Three leads run through the middle of a robot's shoulder joint, past a motor shaft that spins at 3,600 rpm. They need a guard that turns slowly with the output and also carries the output's position ring at the far end.

Depths are from the output face. The output hub has an 8.05 mm bore from 0 to 23.2 mm. The motor shaft has a 9 mm bore from 42.5 to 88.7 mm. A small bearing with an 8 mm bore sits at 88.7 to 92.2 mm. The position ring, bore 8.03 mm, sits at 96.4 to 98.4 mm. A rubber seal for an 8 mm shaft goes on just ahead of the motor shaft's end.

The leads bundle to 4.6 mm and twist up to half a turn each way. A 7.3 mm soft sleeve grips them inside the first 10 mm. Grease lies outside. Load is only the drag of the bearing and of the seal, whose lip rubs on the motor shaft's end. 600 a year.

The bearing and position ring set the outside at 8 mm, and the shaft's 9 mm bore leaves 0.5 mm all round it. What's left to choose is the wall, and the leads want it thin. A 0.5 mm wall leaves a 7 mm bore: the 4.6 mm bundle has room to twist, and the 7.3 mm sleeve is squeezed by 0.3 mm and grips.

Drawn 6061-T6 tube comes in this section, but its outside can be 0.05 mm over or under size, and the bearing would then jam or sit loose. So the part is turned on a mandrel from a thicker tube of the same bore, such as 9 x 1 mm: to 8 mm outside, with the last 10 mm at the free end held to 7.98 to 7.99 mm for the bearing. It is cut to 97.4 mm and its ends are finished. It starts 1 mm inside the output face and ends flush with the position ring.

There is no flange or thread. The tube is glued into the hub over 22 mm, which is ample for the drag of bearing and seal, and a plain outside lets seal, bearing and ring slide on from the free end. Both mouths have a 0.25 mm chamfer inside, so the edge doesn't cut the leads as they twist.

The model, in build123d:

```python
"""Large cable tube. z = 0 is its end in the hub, 1 mm inside the output face; z runs toward the position ring."""

from types import SimpleNamespace as Sizes
from build123d import *

NOSE = 3.5
LOCK_T = 4.5
DISC_T = 2.5
CASE_BOSS = 5
WINDING = 3
AIR = 0.5  # between parts that pass each other
SHIELD_T = 2.5
SHIELD_PILOT = 1.5
SPRING_LIP, SPRING_H = 0.5, 0.5  # the front bearing floats on a wave washer; the rear one locates the rotor both ways and takes the gear's thrust
ROTOR_BEARING_W = 4
TUBE_D, TUBE_WALL, TUBE_MOUTH = 8, 0.5, 0.25
TAIL_BEARING_W = 3.5  # MR128: it carries the tube's free end in the motor's encoder ring
BRAKE_T = 10
STANDOFF_L = 5
ENCODER_T = 2
ENCODER_GAP = 1.3
BOARD_T = 1.6
JOINT_BOARD = Sizes(name="Joint board", d=53, pad_r=23.8, pad_hole=2.15, plug_r=23.6, phase_d=1.3, dip=0)
PITCH = {2.5: 0.45, 3: 0.5, 4: 0.7, 5: 0.8, 6: 1, 8: 1.25, 10: 1.5, 12: 1.75}


def cartridge(**given):
    """The depths of one size of joint, from its bearing, gear and motor."""
    s = Sizes(**given)
    s.bearing_z = NOSE + LOCK_T
    s.disc_z = s.bearing_z + s.bearing_w
    s.cup_z = s.disc_z + DISC_T
    s.spline_z = s.cup_z + s.cup
    s.case_z = s.spline_z + s.spline_w
    s.stack_z = s.case_z + CASE_BOSS + AIR
    s.shield_z = s.stack_z + s.stack + WINDING + AIR + SHIELD_PILOT
    s.brake_z = s.shield_z + SHIELD_T
    s.rotor_bearings = (s.case_z + SPRING_LIP + SPRING_H, s.brake_z - ROTOR_BEARING_W)
    s.ring_z = s.brake_z + BRAKE_T
    s.board_z = s.ring_z + STANDOFF_L
    s.tail_z = s.board_z - ENCODER_GAP - TAIL_BEARING_W
    s.board_top = s.board_z + BOARD_T
    s.lock_d = s.bearing_d + 2
    s.boss_screw = 2 + 2 * s.boss_m
    s.boss_thread = round(s.boss_screw - s.boss_t - DISC_T + 1.5 * PITCH[s.boss_m] + 0.12, 1)
    s.lead_r = s.stator_d / 2 - 3.5
    s.hub_angles = [(k + 0.5) * 360 / s.hub_n for k in range(s.hub_n)]
    return s


LARGE = cartridge(name="Large", gear="high-torque cup component set 20", ratio=120, case_d=74, hub_d=45, hub_m=4, hub_n=8, hub_pcd=35, web=5,
                  bearing_bore=40, bearing_d=65, bearing_w=10, roller_pcd=52, seal_d=52, pitch_d=50.8, spline_d=70, spline_w=7.5, tie_pcd=62, tie="Cap screw", tie_l=45,
                  cup=21.5, boss_d=32, boss_t=3, boss_bore=16, boss_pcd=24, boss_m=5, boss_dowel_pcd=27, stator_d=56, stator_bore=39, stack=16, rotor_bore=29,
                  brake_d=55, brake_pcd=49, board=JOINT_BOARD, radial_z=63, rated=50, peak=90, motor_nm=0.6, brake_nm=0.6, grams=(100, 38, 88, 160, 65, 150, 93, 67, 0.5))


def half_section(*corners):
    """A turned piece's half section from (diameter, z) corners; a third number chamfers that corner."""
    points = [Vector(c[0] / 2, c[1]) for c in corners]
    outline = []
    for k, (corner, p) in enumerate(zip(corners, points)):
        beside = (points[k - 1], points[(k + 1) % len(points)])
        outline += [p + (q - p).normalized() * corner[2] for q in beside] if len(corner) > 2 else [p]
    with BuildSketch(Plane.XZ) as section:
        with BuildLine():
            Polyline(*outline, close=True)
        make_face()
    return section.sketch


def turned(*corners):
    with BuildPart() as part:
        revolve(half_section(*corners), Axis.Z)
    return part.part


def tube_l(s):
    return s.board_top + ENCODER_GAP + ENCODER_T - 1


s = LARGE

bore = TUBE_D - 2 * TUBE_WALL

result = turned((bore, 0, TUBE_MOUTH), (TUBE_D, 0), (TUBE_D, tube_l(s)), (bore, tube_l(s), TUBE_MOUTH))
```
